Between a fixed bolt and a clamp plate that rocks by up to 3.6°, this part passes 8.1 kN and lets the plate tilt without bending the bolt. The plate has a hollow seat of 10 mm radius, whose centre is the datum and lies 4 mm outside the plate's face; a 14 mm hole runs on from the seat's bottom. The bolt's shank is 12 mm thick, and the underside of its 16 mm head lies 2.5 mm from the datum, toward the plate. Grease is renewed yearly. 3,000 a year are wanted.

The plate turns about the ball's centre, so the part is a slice of a 10 mm radius ball with a flat back 2.5 mm from that centre, under the bolt's head. It ends where the ball is 14 mm across, level with the edge of the plate's hole. That makes it 4.6 mm thick.

The outside is cut to 17 mm, which still supports the whole 16 mm head. Contact is a ring from 14 to 17 mm, 73 mm² in projection: 8,100 / 73 = 111 MPa. The 12.2 mm bore fits the shank closely, so the washer stays square while the plate slides over it.

Sliding under load calls for a hard face. The piece is turned complete from 42CrMo4 bar and hardened to 45 HRC.

The model, in build123d:

```python
"""Spherical washer. Drawn about the centre of its ball."""

from math import sqrt
from build123d import *

ROCK_HOLE = 14
BALL_R = 10
PIVOT_HEAD_H = 2.5
BALL_WASHER_D, BALL_WASHER_BORE = 17, 12.2
DOWN = (Align.CENTER, Align.CENTER, Align.MAX)


def ball_depth(d):
    """How far under its centre a pivot ball is d across."""
    return sqrt(BALL_R**2 - d**2 / 4)


with BuildPart() as washer:
    Sphere(BALL_R)
    with Locations((0, 0, -PIVOT_HEAD_H)):
        Cylinder(BALL_WASHER_D / 2, ball_depth(ROCK_HOLE) - PIVOT_HEAD_H, align=DOWN, mode=Mode.INTERSECT)
    Hole(BALL_WASHER_BORE / 2)

result = washer.part
```
